- In a robot wrist, two shells turn on each other about a tilted axis. This ring clamps the bearing's outer ring in the outer shell and carries the seal. Datum: the inner shell's end face, along the axis.
- Outer shell: thread M102 × 1.5 from 0.5 to 9 mm, a 100.5 mm bore to 11.5 mm, then a 96 mm bore. The bearing, 80 × 96 × 8 mm, lies at 12 to 20 mm. Its inner ring is 88 mm outside.
- Seal: 85 × 91 × 4 mm, its outer face 1 mm from the datum, on an 85 mm sleeve.
- The ring is already in place when the outer shell is screwed over it. Only a 3 mm pin can reach it then, through a hole in the inner shell 47.8 mm from the axis.
- Tilting load: 40 N m, doubled in a hard stop. Grease inside, paint mist outside. 300 a year.

Only 12 mm of length is free between the inner shell's face and the bearing, so thread, seal seat and clamping face share one ring. It is turned from C45 tube.

The thread takes 7 mm of the 102 mm outside. In front of it the ring narrows to 95 mm and enters the bearing bore to press on the outer ring. The last millimetre is bored to 91 mm, so it cannot touch the inner ring at 88 mm. The seal sits in a 91 mm seat, 4 mm deep, against a lip of 86 mm bore that clears the sleeve by 0.5 mm all round.

A doubled tilting load needs about 4 × 80 / 0.096 = 3.3 kN of clamping, a light load for a thread of this size.

Four blind holes, 3 mm across and 4 mm deep, take the pin. With four of them, one comes round to the hole in the shell within a quarter turn.

The model, in OpenSCAD:

```openscad
// Bend retainer. z runs along the tilted axis towards the bearing; the datum, the inner shell's end face, lies at z = 14.

$fn = 192;

// z, diameter, z, diameter ... z
OUTSIDE = [15, 102, 22, 95, 26];
INSIDE = [15, 91, 19, 86, 25, 91, 26];
EDGE = 0.3;  // chamfer
RETAINER_CIRCLE = 95.6;
RETAINER_HOLE = [3, 4];  // diameter, depth


// Corners (radius, z) of the half section, with its outer corners chamfered.
module section(outside, inside, edge) {
    bottom = outside[0];
    shoulder = outside[2];
    top = outside[4];
    flange_r = outside[1] / 2;
    collar_r = outside[3] / 2;

    lip_bottom = inside[2];
    lip_top = inside[4];
    bore_r = inside[1] / 2;
    lip_r = inside[3] / 2;
    mouth_r = inside[5] / 2;

    polygon([
        [flange_r - edge, bottom], [flange_r, bottom + edge],
        [flange_r, shoulder - edge], [flange_r - edge, shoulder],
        [collar_r, shoulder],
        [collar_r, top - edge], [collar_r - edge, top],
        [mouth_r + edge, top], [mouth_r, top - edge],
        [mouth_r, lip_top],
        [lip_r + edge, lip_top], [lip_r, lip_top - edge],
        [lip_r, lip_bottom + edge], [lip_r + edge, lip_bottom],
        [bore_r, lip_bottom],
        [bore_r, bottom + edge], [bore_r + edge, bottom]
    ]);
}


// Drilled upwards from z = 0, with a conical end.
module blind_hole(diameter, depth) {
    rotate_extrude()
        polygon([
            [0, -1], [diameter / 2, -1],
            [diameter / 2, depth], [0, depth + 0.3 * diameter]
        ]);
}


module retainer() {
    difference() {
        rotate_extrude()
            section(OUTSIDE, INSIDE, EDGE);
        for (angle = [0 : 90 : 270])
            rotate([0, 0, angle])
                translate([RETAINER_CIRCLE / 2, 0, OUTSIDE[0]])
                    blind_hole(RETAINER_HOLE[0], RETAINER_HOLE[1]);
    }
}


retainer();
```
